This pulley turns a rope's pull into hip torque on an air-powered suit. It swings through 135° and never makes a full turn.

Datum is its axis and the rope's mid-plane, inboard positive. The rope is 3.2 mm, pulls 1.7 kN at a pitch radius of 34 mm, and ends in a barrel nipple 8 mm across and 11 mm long, parallel to the axis. Two bearings of 28 mm outside diameter sit at −15 to −7 and +3 to +15 mm, with a 1.2 mm circlip against the inboard one. A 7 mm thick arm lies against the face at −6.5 mm; it has a 36 mm hole round the axis, two M5 screws at 25 mm radius, 50° either side of the thigh's line, and a 5 mm dowel on that line at the same radius. A fixed guard leaves 82 mm of diameter.

The rope must be replaceable. 200 a year, light weight wanted.

The torque is 1.7 kN × 34 mm = 58 N m. At the dowel's 25 mm radius that is 2.3 kN, or 36 MPa on 13 mm of aluminium, so 6061 does, hard anodised where the rope rubs.

I turn it with a straight 27.99 mm bore. Both bearing seats and the rope groove are then cut in one chucking and run true to each other. The circlip's groove replaces a shoulder; it lies within the rim's width, with at least 4.8 mm of metal round it.

The rim is 80 mm across and 13 mm wide, which keeps 1 mm from the guard. The groove's root radius of 1.7 mm fits the rope closely.

The nipple drops into an 8.2 mm pocket, 12 mm deep, from the arm's side, with a 4 mm slit for the rope. That depth lets the nipple's middle reach the rope's mid-plane, and leaves a 1 mm floor. In a pocket of 11.5 mm the middle would stop at −0.5 mm, and the rope, which has 0.1 mm of room either side in the groove, would be pinched at the pocket's edge. The pocket lies in line with the thigh, so the arm shuts it; taking the arm off frees the rope. Three curved windows save weight and stop 2.9 mm short of the groove's root.

The model, in build123d:

```python
"""Hip pulley. Hard anodised, and bored through for both bearings, with a circlip between them. The rope's nipple sits in a pocket in line with the thigh, where the arm shuts it in."""

from itertools import pairwise
from math import cos, radians, sin, tan
from build123d import *

LEFT, RIGHT = -1, 1
SIDES = (LEFT, RIGHT)
ROPE_D = 3.2  # a wear part: it is looked over every month and renewed every year
HIP_PITCH_R = 34
GROOVE_R, GROOVE_FLARE = 1.7, 10  # root radius; degrees of each flank
RIM_W = 13
HIP_RIM_D = 80
HUB_D = 36
HUB_W = 30
NIPPLE_POCKET, NIPPLE_DEPTH, NIPPLE_SLIT = 8.2, 12, 4  # so deep that the middle of the 11 mm nipple reaches the rope's mid-plane
BEARING = (12, 28, 8, 17.1)  # the outboard one, a 6001: bore, outside, width, inner ring
INBOARD_W = 12  # double-row 3001, C0 3.75 kN: rope and the push on the thigh load it with 2.3 kN when the air is at its highest, 5.5 bar
CIRCLIP = (29.4, 1.2, 4.8, 2.9, 5.4)  # DIN 472: groove, thickness, lug, back, gap
PULLEY_WINDOW_R, PULLEY_WINDOW_W, PULLEY_WINDOW_ARC, PULLEY_WINDOWS = 24.5, 10, 46, (99, 180, 261)  # to save weight
LEAD_IN = 0.5
SLIP = 0.1  # spacers, sleeves and grooves
BEARING_SEAT = BEARING[1] - 0.01  # M7, for an outer ring that turns
ARM_SCREW_R = 25
ARM_SCREW_ANGLE = 50
ARM_PIN_D = 5
INBOARD_Z = HUB_W / 2 - INBOARD_W
CIRCLIP_Z = INBOARD_Z - CIRCLIP[1] - SLIP
STANDING, HANGING = [(Align.CENTER, Align.CENTER, way) for way in (Align.MIN, Align.MAX)]


def outline(corners):
    """A face through corners (x, y) or (x, y, radius)."""
    tips, ends = [Vector(*c[:2]) for c in corners], []
    for k, corner in enumerate(corners):
        tip, radius = tips[k], corner[2] if len(corner) > 2 else 0
        back, on = (tips[k - 1] - tip).normalized(), (tips[(k + 1) % len(tips)] - tip).normalized()
        half = radians(back.get_angle(on)) / 2
        if radius:
            ends.append((tip + back * radius / tan(half), tip + (back + on).normalized() * radius * (1 / sin(half) - 1), tip + on * radius / tan(half)))
        else:
            ends.append((tip,))
    edges = []
    for here, there in pairwise([*ends, ends[0]]):
        if len(here) == 3:
            edges.append(Edge.make_three_point_arc(*here))
        if (there[0] - here[-1]).length > 1e-6:
            edges.append(Edge.make_line(here[-1], there[0]))
    face = Face(Wire(edges))
    return face if face.normal_at().Z > 0 else -face


def polar(radius, angle):
    return radius * cos(radians(angle)), radius * sin(radians(angle))


def rims(piece, z, *diameters):
    """The round edges of those diameters at that height."""
    return [e for e in piece.edges().filter_by(GeomType.CIRCLE) if abs(e.arc_center.Z - z) < 1e-6 and any(abs(2 * e.radius - d) < 1e-6 for d in diameters)]


def groove_root(pitch_radius):
    """The radius at which the centre of the root's arc lies; the root itself is GROOVE_R further in."""
    return pitch_radius - ROPE_D / 2 + GROOVE_R


def rope_groove(pitch_radius):
    """The groove's section, on Plane.XZ."""
    tip, mouth = groove_root(pitch_radius) - GROOVE_R / sin(radians(GROOVE_FLARE)), pitch_radius + RIM_W
    half = (mouth - tip) * tan(radians(GROOVE_FLARE))
    return Plane.XZ * outline([(tip, 0, GROOVE_R), (mouth, -half), (mouth, half)])


def bearing_seat(diameter, floor, top, groove):
    """The room for bearings from z = floor to top, with a circlip's groove that starts at z = groove."""
    with BuildPart(mode=Mode.PRIVATE) as seat:
        with Locations((0, 0, floor)):
            Cylinder(diameter / 2, top - floor, align=STANDING)
        with Locations((0, 0, groove)):
            Cylinder(CIRCLIP[0] / 2, CIRCLIP[1] + SLIP, align=STANDING)
    return seat.part


ARM_SCREWS = [polar(ARM_SCREW_R, way * ARM_SCREW_ANGLE) for way in SIDES]

with BuildPart() as pulley:
    Cylinder(HIP_RIM_D / 2, RIM_W)
    Cylinder((HUB_D - SLIP) / 2, HUB_W)
    add(bearing_seat(BEARING_SEAT, -HUB_W / 2, HUB_W / 2, CIRCLIP_Z), mode=Mode.SUBTRACT)
    for way in SIDES:
        chamfer(rims(pulley, way * HUB_W / 2, HUB_D - SLIP, BEARING_SEAT) + rims(pulley, way * RIM_W / 2, HIP_RIM_D), LEAD_IN)
    revolve(rope_groove(HIP_PITCH_R), Axis.Z, mode=Mode.SUBTRACT)
    with Locations((HIP_PITCH_R, 0, -RIM_W / 2)):
        Cylinder(NIPPLE_POCKET / 2, NIPPLE_DEPTH, align=STANDING, mode=Mode.SUBTRACT)
        Box(RIM_W, NIPPLE_SLIT, RIM_W / 2, align=(Align.MIN, Align.CENTER, Align.MIN), mode=Mode.SUBTRACT)
    with Locations(*ARM_SCREWS):
        Hole(5 / 2)  # M5
    with Locations((ARM_SCREW_R, 0)):
        Hole(ARM_PIN_D / 2)
    with BuildSketch():
        for angle in PULLEY_WINDOWS:
            SlotArc(Edge.make_circle(PULLEY_WINDOW_R, Plane.XY, angle - PULLEY_WINDOW_ARC / 2, angle + PULLEY_WINDOW_ARC / 2), PULLEY_WINDOW_W)
    extrude(amount=RIM_W, both=True, mode=Mode.SUBTRACT)

result = pulley.part
```
